Light tension springs pull a mower's bump bar back to rest. Each spring, of 1.6 mm wire and 18 mm outside diameter, runs midway between two parallel steel plates 46 mm apart, one fixed and one swinging with the bar. One end hooks to each plate, and the same part should serve at both. The pull reaches 60 N, and the spring's direction turns a little as the bar moves. The hooks are closed loops, fitted by hand, and must not shake off on rough ground. The machine lives outdoors and takes 1,200 of these a year.

Midway between the plates means 23 mm from either one, so a post with its groove at 23 mm fits both ends.

The loop's inside diameter is 18 − 3.2 = 14.8 mm. A 12 mm post lets it slip over the end. The groove is 8 mm in diameter, which leaves shoulders 2 mm high, more than the wire's thickness, so the tensioned loop cannot walk off. At 4 mm wide it lets the loop turn freely as the spring changes direction. Another 5 mm of post stands beyond it, for 30 mm in all.

Strength is no issue: 60 N × 23 mm on a 12 mm section gives 8 MPa. That allows plain S235 bright bar, turned only for the groove and an end chamfer, with its flat foot welded to the plate.

The part in build123d (millimetres):

```python
"""Spring post."""

from math import radians, sin, tan
from build123d import *

POST_L = 30
POST_HOOK = 7
SMALL_POST = (12, 8, 4)


class Outline(BaseSketchObject):
    """A closed outline through corners (x, y) or (x, y, radius)."""

    def __init__(self, *corners, mode=Mode.ADD):
        if sum(a[0] * b[1] - b[0] * a[1] for a, b in zip(corners, (*corners[1:], corners[0]))) < 0:
            corners = corners[::-1]
        points, runs = [Vector(*c[:2]) for c in corners], []
        for k, p in enumerate(points):
            a, b = (points[k - 1] - p).normalized(), (points[(k + 1) % len(points)] - p).normalized()
            r, half = (*corners[k], 0)[2], radians(a.get_angle(b)) / 2
            runs.append((p + a * r / tan(half), p + (a + b).normalized() * (r / sin(half) - r), p + b * r / tan(half)) if r else (p,))
        edges = []
        for run, following in zip(runs, runs[1:] + runs[:1]):
            edges += [Edge.make_three_point_arc(*run)] if len(run) == 3 else []
            edges += [Edge.make_line(run[-1], following[0])] if (run[-1] - following[0]).length > 1e-6 else []
        super().__init__(Face(Wire(edges)), mode=mode)


def spring_post(length, d, neck, width):
    r, low, high = d / 2, length - POST_HOOK - width / 2, length - POST_HOOK + width / 2
    with BuildPart() as post:
        with BuildSketch(Plane.XZ):
            Outline((0, 0), (r, 0), (r, low), (neck / 2, low), (neck / 2, high), (r, high), (r, length - 1), (r - 1, length), (0, length))
        revolve(axis=Axis.Z)
    return post.part


result = spring_post(POST_L, *SMALL_POST)
```
